This gear sits on a servo motor's shaft and drives the waist of a robot; we build 300 a year.

Measure from the motor's flange face, along the shaft. The shaft is 22 mm across with a 6 mm key that stands 2.5 mm proud. It has a shoulder at 6 mm and ends at 50 mm, with an M6 thread in its end. The mating gear has 71 teeth, module 2, 20° pressure angle, is case-hardened, and lies between 33 and 49 mm. The centres are 100 mm apart, give or take 0.05 mm. The mating teeth are already thinned by 0.06 mm for play, and we can live with 0.12 mm in all on exact centres.

Peak torque is 14.4 N m, reversing, at up to 5,000 rpm. The gear runs in grease, in a well 68 mm across. Grinding of teeth is not in the budget.

Centres of 100 mm at module 2 make 100 teeth in all, so this gear has 29. Its tips measure 62 mm and clear the well by 3 mm.

The tooth force is 14.4 / 0.029 = 500 N, about 45 MPa at the root over 16 mm. Wear matters more than strength, hence 16MnCr5, hobbed and case-hardened. As the teeth stay unground, each is thinned by 0.06 mm to leave room for distortion and for the motor's position. The bore is ground after hardening to fit the shaft.

The teeth are 20 mm wide and overlap the mating gear by 2 mm at each side, so small axial errors cost no contact. A 36 mm hub carries on to the shaft's shoulder, 45 mm in all. The shaft ends 1 mm inside the bore, so a screw and washer clamp the gear and not the shaft. The corner between teeth and hub is bevelled for the quench.

The model, in build123d:

```python
"""Pinion; z = 0 on its free end, 51 mm from the motor's flange face, and z rises toward the motor."""

import math
from typing import NamedTuple
from build123d import *

def polar(radius, angle):
    return radius * math.cos(math.radians(angle)), radius * math.sin(math.radians(angle))


def ring(diameter, count, start=0):
    return [polar(diameter / 2, start + 360 * k / count) for k in range(count)]


class Motor(NamedTuple):
    """AC servo motor; z = 0 on its flange, the shaft points to -z."""
    frame: float
    flange: float
    body: float
    cap_d: float
    length: float
    pilot_d: float
    pilot: float
    bolt_circle: float
    screw: int
    shaft_d: float
    shaft: float
    key: float
    stator_d: float
    rotor_d: float
    stack: float
    ribs: int
    seal: tuple = None      # the oil seal in its pilot: bore, diameter and width

    @property
    def bolts(self):
        return ring(self.bolt_circle, 4, 45)


PLAY = 0.02                                     # of the slip fit on the motor's shaft, added to the bore
LARGE_MOTOR = Motor(130, 14, 136, 92, 166, 110, 4, 145, 8, 22, 50, 6, 116, 70, 56, 7, (25, 40, 7))
GEAR_MODULE = 2
PINION_TEETH = 29
BACKLASH = 0.06
PINION_T = 20
PINION_HUB_D = 36
PINION_L = 45


def turned(profile, face=Plane.XY):
    """A solid of revolution about the face's normal, from (radius, height) corners."""
    with BuildPart() as solid:
        with BuildSketch(Plane.XZ):
            with BuildLine():
                Polyline(*[p for p, q in zip(profile, profile[1:] + profile[:1]) if math.dist(p, q) > 1e-6], close=True)
            make_face()
        revolve(axis=Axis.Z)
    return face.location * solid.part


def block(xs, ys, zs):
    return Solid.make_box(xs[1] - xs[0], ys[1] - ys[0], zs[1] - zs[0], Plane((xs[0], ys[0], zs[0])))


def stepped(steps, start=0):
    """Half the outline of a turned face, from (diameter, height of its end, chamfer on its exposed corners)."""
    points, z = [], start
    for k, (d, end, c) in enumerate(steps):
        r = d / 2
        before, after = (steps[j][0] if 0 <= j < len(steps) else 0 for j in (k - 1, k + 1))
        points += [(r - c, z), (r, z + c)] if c and before < d else [(r, z)]
        points += [(r, end - c), (r - c, end)] if c and after < d else [(r, end)]
        z = end
    return points


def bored(steps, start=0):
    """The same for a bore."""
    return [(100 - r, z) for r, z in stepped([(200 - d, end, c) for d, end, c in steps], start)]


def round_piece(outside, inside=None):
    """A solid of revolution between two outlines that both rise along z."""
    return turned(outside + (inside[::-1] if inside else [(0, outside[-1][1]), (0, outside[0][1])]))


def tooth_outline(teeth):
    """Involute teeth of 20 degrees, one of them on +x. They are hobbed and hardened, but not ground"""
    pitch_r = GEAR_MODULE * teeth / 2
    base_r, tip, root = pitch_r * math.cos(math.radians(20)), pitch_r + GEAR_MODULE, pitch_r - 1.25 * GEAR_MODULE
    involute = lambda r: math.degrees(math.tan(a := math.acos(min(base_r / r, 1))) - a)
    half = lambda r: 90 / teeth - math.degrees(BACKLASH / 2 / pitch_r) + involute(pitch_r) - involute(r)
    flank = [root + (tip - root) * k / 4 for k in range(5)]
    with BuildSketch() as sketch:
        with BuildLine():
            for middle in (360 * k / teeth for k in range(teeth)):
                rising, falling = ([polar(r, middle + side * half(r)) for r in flank] for side in (-1, 1))
                Spline(rising)
                ThreePointArc(rising[-1], polar(tip, middle), falling[-1])
                Spline(falling[::-1])
                ThreePointArc(falling[0], polar(root, middle + 180 / teeth), polar(root, middle + 360 / teeth - half(root)))
        make_face()
    return sketch.sketch


def eased(points, size=1):
    """A gear blank's outline, with the corner between web and hub bevelled for the quench."""
    r, z = points[2]
    return [*points[:2], (r + size, z), (r, z + size), *points[3:]]


PINION_OUTSIDE = eased(stepped([(GEAR_MODULE * (PINION_TEETH + 2), PINION_T, 0), (PINION_HUB_D, PINION_L, 0.8)]))
PINION_INSIDE = bored([(LARGE_MOTOR.shaft_d + PLAY, PINION_L, 0.5)])
KEYWAY_DEEP = 2.8                               # in a hub, DIN 6885 for a 6 mm key


def gear(teeth, width, outside, inside):
    with BuildPart() as wheel:
        extrude(tooth_outline(teeth), width)
        hub = [(outside[2][0], 0), *outside[2:]]
        add(round_piece(hub))
        add(round_piece(inside), mode=Mode.SUBTRACT)
    return wheel.part


def keyway(motor, start, end):
    return block((0, motor.shaft_d / 2 + KEYWAY_DEEP), (-motor.key / 2, motor.key / 2), (start, end))


with BuildPart() as wheel:
    add(gear(PINION_TEETH, PINION_T, PINION_OUTSIDE, PINION_INSIDE))
    add(keyway(LARGE_MOTOR, 0, PINION_L), mode=Mode.SUBTRACT)

result = wheel.part
```
